A boat's bow has a notch, 360 mm wide, between two hollow prongs. You are designing the notch's port side wall. At 35 knots a wave can press on it with 166 kPa.

Datum: x aft from the bow, y to starboard, z up from the keel. The wall's notch face lies at y -180. At the deck's underside, z 1,096, the prong's inside edge is at y -230, so the wall must lean out to meet it.

The wall runs from the prong's front, near x 70, to a bulkhead at x 495. Its top edge meets the deck's underside aft of x 305; ahead of that it follows the prong's sloping top plate, down to z 960 at x 82. Its foot meets the bottom plate, near z 470 at the bulkhead and higher forward. A gunwale tube butts against its back from z 880 to 960. Level webs, 4 mm thick, support it from behind at z 620, 770 and 930.

Its neighbours are aluminium, and it lives in salt water. Yearly need: twelve.

Wave pressure decides this wall. Measured along the plate, the longest gap between supports is about 170, from the top web to the deck. A strip held at both ends sees 0.166 × 170² / (2 × 8²) = 37 MPa in 8 mm plate. At 6 mm it would be 67, above the 45 I allow in welded 5052.

So it is 8 mm 5052-H32, laser-cut and folded once. The fold lies at z 975, just above the gunwale tube, so the tube still butts on a flat face. Above the fold the wall leans out 19° to reach the deck's edge.

The inside bend radius is 16, twice the thickness, to keep the plate from cracking. Making the upright and the leaning part from one plate avoids a seam along the most heavily pressed part of the bow. There are no holes.

The model, in FreeCAD:

```python
"""Port notch wall."""

import math
import FreeCAD as App
import Part
from FreeCAD import Vector

GUNWALE_Z, SHEER_Z, DECK_Z = 880, 960, 1100
NOTCH_X, NOTCH_Y, NOTCH_TOP_Y = 495, 188, 230
STEM_X = 70
DEADRISE = 22  # under water
KEEL_LINE = [(-300, 930), (600, 280, 1800), (1500, 70)]
CHINE_LINE = [(-100, 790), (1200, 490)]
RISE = math.tan(math.radians(DEADRISE))
BOTTOM_RULE = Vector(0.25, 1, RISE)
SIDE_RAKE = 0.15
PLATE = 4
UNDER_DECK = DECK_Z - PLATE
TOPLINE = [(82, SHEER_Z), (305, UNDER_DECK)]
LANDING, NOTCH_FOLD_Z = 10, 975
BOW_BULKHEAD_T = 8

CHINE_SLOPE = (CHINE_LINE[1][1] - CHINE_LINE[0][1]) / (CHINE_LINE[1][0] - CHINE_LINE[0][0])
LEAN = math.atan((NOTCH_TOP_Y - NOTCH_Y) / (UNDER_DECK - NOTCH_FOLD_Z))
FOLD_R = 2 * BOW_BULKHEAD_T
FOLD_REACH = FOLD_R * math.tan(LEAN / 2)
FOLD_START_Z = NOTCH_FOLD_Z - FOLD_REACH


def chine_z(x):
    return CHINE_LINE[0][1] + CHINE_SLOPE * (x - CHINE_LINE[0][0])


def topline_x(z):
    (x0, z0), (x1, z1) = TOPLINE
    return x0 + (z - z0) * (x1 - x0) / (z1 - z0)


def polygon(points):
    return Part.makePolygon([*points, points[0]])


def bottom_body():
    """The body behind a plate that can be rolled: it follows the keel line, and is straight along the rule."""
    rule = Vector(BOTTOM_RULE).normalize()

    def seen(p):
        return p - rule * p.dot(rule)

    before, at, after = [Vector(c[0], 0, c[1]) for c in KEEL_LINE]
    a, b = (at - before).normalize(), (after - at).normalize()
    reach = KEEL_LINE[1][2] * math.tan(a.getAngle(b) / 2)
    u, v = seen(a * reach), seen(b * reach)
    half = u.getAngle(v) / 2
    radius = round(min(u.Length, v.Length) / math.tan(half), -1)
    u.normalize()
    v.normalize()
    corner = seen(at)
    start = corner - u * (radius * math.tan(half))
    end = corner + v * (radius * math.tan(half))
    middle = corner + (v - u).normalize() * (radius * (1 / math.cos(half) - 1))
    rest = Part.makePolygon([
        end,
        seen(after),
        seen(Vector(after.x, 0, 2000)),
        seen(Vector(before.x, 0, 2000)),
        seen(before),
        start,
    ])
    wire = Part.Wire([Part.Arc(start, middle, end).toShape(), *rest.Edges])
    return Part.Face(wire).extrude(rule * 2000)


def make_bilge_plate():
    """The part of the wall below the chine."""
    corners = [(0, 0), (NOTCH_X, 0), (NOTCH_X, chine_z(NOTCH_X)), (0, chine_z(0))]
    face = Part.Face(polygon([Vector(x, NOTCH_Y, z) for x, z in corners]))
    return face.common(bottom_body()).Faces[0].extrude(Vector(0, -BOW_BULKHEAD_T, 0))


def make_side_plate():
    """The upright part of the wall, from the chine to the fold."""
    front_x = STEM_X + LANDING
    foot_z = (chine_z(front_x + SIDE_RAKE * GUNWALE_Z)) / (1 + SIDE_RAKE * CHINE_SLOPE)
    corners = [
        (front_x + SIDE_RAKE * (GUNWALE_Z - foot_z), foot_z),
        (front_x, GUNWALE_Z),
        (STEM_X, GUNWALE_Z),
        (STEM_X, SHEER_Z),
        TOPLINE[0],
        (topline_x(FOLD_START_Z), FOLD_START_Z),
        (NOTCH_X, FOLD_START_Z),
        (NOTCH_X, chine_z(NOTCH_X)),
    ]
    face = Part.Face(polygon([Vector(x, NOTCH_Y, z) for x, z in corners]))
    return face.extrude(Vector(0, -BOW_BULKHEAD_T, 0))


def make_fold():
    """The rolled part of the wall, its front edge cut square to the plate."""
    def at(x, r, angle):
        return Vector(x, NOTCH_Y + FOLD_R - r * math.cos(angle), FOLD_START_Z + r * math.sin(angle))

    inner, outer = FOLD_R, FOLD_R + BOW_BULKHEAD_T
    profile = Part.Wire([
        Part.Arc(at(0, inner, 0), at(0, inner, LEAN / 2), at(0, inner, LEAN)).toShape(),
        Part.LineSegment(at(0, inner, LEAN), at(0, outer, LEAN)).toShape(),
        Part.Arc(at(0, outer, LEAN), at(0, outer, LEAN / 2), at(0, outer, 0)).toShape(),
        Part.LineSegment(at(0, outer, 0), at(0, inner, 0)).toShape(),
    ])
    bend = Part.Face(profile).extrude(Vector(NOTCH_X, 0, 0))

    sections = []
    steps = 8
    for i in range(steps + 1):
        angle = LEAN * i / steps
        x = topline_x(FOLD_START_Z + FOLD_R * math.sin(angle))
        sections.append(polygon([
            at(x, inner - 4, angle),
            at(NOTCH_X + 100, inner - 4, angle),
            at(NOTCH_X + 100, outer + 4, angle),
            at(x, outer + 4, angle),
        ]))
    return bend.common(Part.makeLoft(sections, True))


def make_leaning_plate():
    """The part of the wall from the fold to the deck."""
    y = NOTCH_Y + FOLD_REACH * math.sin(LEAN)
    z = NOTCH_FOLD_Z + FOLD_REACH * math.cos(LEAN)
    face = Part.Face(polygon([
        Vector(topline_x(z), y, z),
        Vector(TOPLINE[1][0], NOTCH_TOP_Y, UNDER_DECK),
        Vector(NOTCH_X, NOTCH_TOP_Y, UNDER_DECK),
        Vector(NOTCH_X, y, z),
    ]))
    return face.extrude(Vector(0, -math.cos(LEAN), math.sin(LEAN)) * BOW_BULKHEAD_T)


def make_starboard_notch_wall():
    wall = make_side_plate().multiFuse([make_bilge_plate(), make_fold(), make_leaning_plate()])
    return wall.removeSplitter()


part = make_starboard_notch_wall()

result = part.mirror(Vector(0, 0, 0), Vector(0, 1, 0))
Part.show(result)
```
